- Job: the blank for the plate that identifies an industrial robot and stays with it for life.
- Place: a flat, upright face on the side of the cast base. An area 90 mm long and 30 mm high is free.
- The wall behind must not be drilled, as the base's room is kept shut there.
- Environment: oil mist, splashing water and wiping with cleaners.
- No load. It should stand off the face as little as possible, so that nothing catches it.
- Needed: 3,000 a year.

With no drilling allowed, the plate is glued on, so it needs no holes and its whole back is bonding area: 66 × 16 mm, or about 1,050 mm².

It is 0.8 mm thick. That keeps it flat in handling and leaves hardly an edge to catch a cloth. The corners have a radius of 1 mm for the same reason.

Aluminium 6061 doesn't rust under oil and water, so it is left bare. The outline is laser-cut. In the free area of 90 × 30 mm it leaves 12 mm at each end and 7 mm above and below, so it can be placed by eye.

The part in build123d (millimetres):

```python
"""Rating plate."""

import math
from dataclasses import dataclass, replace
from build123d import *

LEAD_IN = 0.4
PITCH = {3: 0.5, 4: 0.7, 5: 0.8, 6: 1, 8: 1.25, 10: 1.5, 12: 1.75, 16: 2, 35: 1.5}
OVER = Rot(180, 0, 0)


def sin(degrees):
    return math.sin(math.radians(degrees))


def tan(degrees):
    return math.tan(math.radians(degrees))


def down(z, x=0, y=0):
    """Looks along -Z; its points are (x, -y)."""
    return Pos(x, y, z) * OVER


def point(at, x=0, y=0, z=0):
    return [round(v, 4) for v in (at * Pos(x, y, z)).position]


def box(x0, x1, y0, y1, r=0):
    return [(x0, y0, r), (x1, y0, r), (x1, y1, r), (x0, y1, r)]


def oblong(w, h, r=0, x=0, y=0):
    return box(x - w / 2, x + w / 2, y - h / 2, y + h / 2, r)


def outline(corners):
    """A face in XY with its corners rounded."""
    if sum(a[0] * b[1] - a[1] * b[0] for a, b in zip(corners, [*corners[1:], corners[0]])) < 0:
        corners = corners[::-1]
    spots, turns, edges = [Vector(*c[:2]) for c in corners], [], []
    for k, (corner, p) in enumerate(zip(corners, spots)):
        r = corner[2] if len(corner) > 2 else 0
        a, b = (spots[k - 1] - p).normalized(), (spots[(k + 1) % len(spots)] - p).normalized()
        half = a.get_angle(b) / 2
        turns.append((p + a * (r / tan(half)), p + (a + b).normalized() * (r / sin(half) - r), p + b * (r / tan(half))) if r else (p,))
    for turn, following in zip(turns, [*turns[1:], turns[0]]):
        if len(turn) > 1:
            edges.append(Edge.make_three_point_arc(*turn))
        if (turn[-1] - following[0]).length > 1e-6:
            edges.append(Edge.make_line(turn[-1], following[0]))
    if all(edge.geom_type == GeomType.CIRCLE for edge in edges):
        edges = [Edge.make_circle(edges[0].radius, Plane(edges[0].arc_center))]
    return Face(Wire(edges))


def stepped(start, outside, inside=(), lead_in=LEAD_IN):
    """The profile of a turned piece from z = start: outside and inside are steps (diameter, up to z). Edges get a lead-in, grooves stay sharp."""
    def side(steps):
        return [(d / 2, z) for (d, end), begin in zip(steps, [start, *(z for _, z in steps)]) for z in (begin, end)]

    corners = side(outside) + side(inside or [(0, outside[-1][1])])[::-1]
    grooves = [z for a, b, c in zip(outside, outside[1:], outside[2:]) if a[0] > b[0] < c[0] for z in (a[1], b[1])]
    profile = []
    for k, corner in enumerate(corners):
        p = Vector(*corner)
        a, b = Vector(*corners[k - 1]) - p, Vector(*corners[(k + 1) % len(corners)]) - p
        if lead_in and p.X and p.Y not in grooves and b.cross(a).Z > 0 and min(a.length, b.length) > 2.2 * lead_in:
            profile += [tuple(p + way.normalized() * lead_in)[:2] for way in (a, b)]
        else:
            profile.append(corner)
    return profile


@dataclass(frozen=True, eq=False)
class Feature:
    at: Location

    def on(self, frame):
        return replace(self, at=frame * self.at)


@dataclass(frozen=True, eq=False)
class Holes(Feature):
    """Drilled holes; tapped to a depth of thread, counterbored to a depth of sink, or reamed. The metal may begin over above the plane."""
    points: list
    d: float
    depth: float
    thread: float = 0
    sink: float = 0
    head: float = 0
    reamed: bool = False
    over: float = 0
    angle: int = 140

    @property
    def tip(self):
        return self.drill / 2 * tan(90 - self.angle / 2)

    @property
    def drill(self):
        return self.d - PITCH[self.d] if self.thread else self.d

    def solids(self):
        steps = [(self.head, self.sink)] * bool(self.sink) + [(self.d, self.thread)] * bool(self.thread) + [(self.drill, self.depth)]
        profile = stepped(-self.over, steps, lead_in=0)
        profile[-2] = (0, self.depth + self.tip)
        hole = Solid.revolve(Plane.XZ * outline(profile), 360, Axis.Z)
        return [self.at * down(0, x, y) * hole for x, y in self.points]

    def threads(self):
        return [{"male": False, "d": self.d, "pitch": PITCH[self.d], "from": point(self.at, x, y), "to": point(self.at, x, y, -self.thread)} for x, y in self.points]


def machine(*features):
    for feature in features:
        if not isinstance(feature, Holes):
            add(feature.solids(), mode=Mode.SUBTRACT)
    if holes := [solid for feature in features if isinstance(feature, Holes) for solid in feature.solids()]:
        add(holes, mode=Mode.SUBTRACT)


RATING_PLATE_OUTLINE = oblong(66, 16, 1)


@dataclass(frozen=True)
class Sheet:
    thickness: float
    corners: list
    cutouts: list = ()
    drilled: list = ()


RATING_PLATE_SHEET = Sheet(0.8, RATING_PLATE_OUTLINE)
sheet = RATING_PLATE_SHEET

with BuildPart() as part:
    extrude(outline(sheet.corners), amount=sheet.thickness)
    for corners in sheet.cutouts:
        extrude(outline(corners), amount=sheet.thickness, mode=Mode.SUBTRACT)
    machine(*sheet.drilled)

result = part.part
```
